Aft bearing for a bait boat's propeller shaft, running under water at the end of a grease-filled tube.

Datum is the tube's aft face, z aft. The tube is of free-cutting brass, 10 mm outside, and is bored 8.4 mm in diameter to a depth of 10.5 mm. The stainless shaft is 4 mm and turns at up to 5,000 rpm, in both directions. A PTFE washer, 9 mm outside, turns with the shaft and has its forward face at z = 1.6; running ahead, it presses forward on this part with at most 42 N. The shaft needs 0.1 mm of end play there.

Radial load is small: a 22 g propeller just behind. The bearing must stay put when the propeller reverses, and grease from the tube must be able to reach the shaft. 600 a year.

The surface speed is π x 0.004 x 83 = 1.04 m/s in grease with some water about. Phosphor bronze runs well against stainless there and does not swell as many plastics do, so a close bore stays close.

I turn it from bar. The body is 8.42 mm, a press of 0.02 mm in the seat, which holds it without a pin. It is 10 mm long, two and a half shaft diameters, and stops 0.5 mm short of the seat's bottom. The bore is 4.07 mm, giving the shaft a thin film. Its inner end opens in a 0.5 mm lead, through which grease enters.

The tube sets the limit to the press. The wall round the seat is only 0.8 mm, and 0.04 mm would stretch it to about 370 MPa, where half-hard brass yields near 310 MPa. A press of 0.02 mm halves the stress to about 185 MPa, and with 32 MPa on the seat and a friction of 0.1 it still holds some 800 N.

A flange as wide as the tube, 10 mm, and 1.5 mm thick rests on the tube's end. It passes the thrust straight into the tube, covers the whole 9 mm washer, and leaves the 0.1 mm of end play.

CAD program (CadQuery, mm):

```python
"""Shaft bush."""

import cadquery as cq

SHAFT_D = 4
TUBE_D = 10
BUSH_D = 8.4
BUSH_L = 10
BUSH_FLANGE = 1.5
BUSH_TIGHT = 0.02  # twice this would make the tube's thin wall yield
BUSH_PLAY = 0.07

seat, bore = (BUSH_D + BUSH_TIGHT) / 2, (SHAFT_D + BUSH_PLAY) / 2

# (radius, height) corners, turned about z
result = (
    cq.Workplane("XZ")
    .polyline([
        (bore, BUSH_FLANGE),
        (TUBE_D / 2, BUSH_FLANGE),
        (TUBE_D / 2, 0),
        (seat, 0),
        (seat, 0.4 - BUSH_L),
        (seat - 0.3, -BUSH_L),
        (bore + 0.5, -BUSH_L),
        (bore, 0.5 - BUSH_L),
    ])
    .close()
    .revolve(360, (0, 0, 0), (0, 1, 0))
)
```
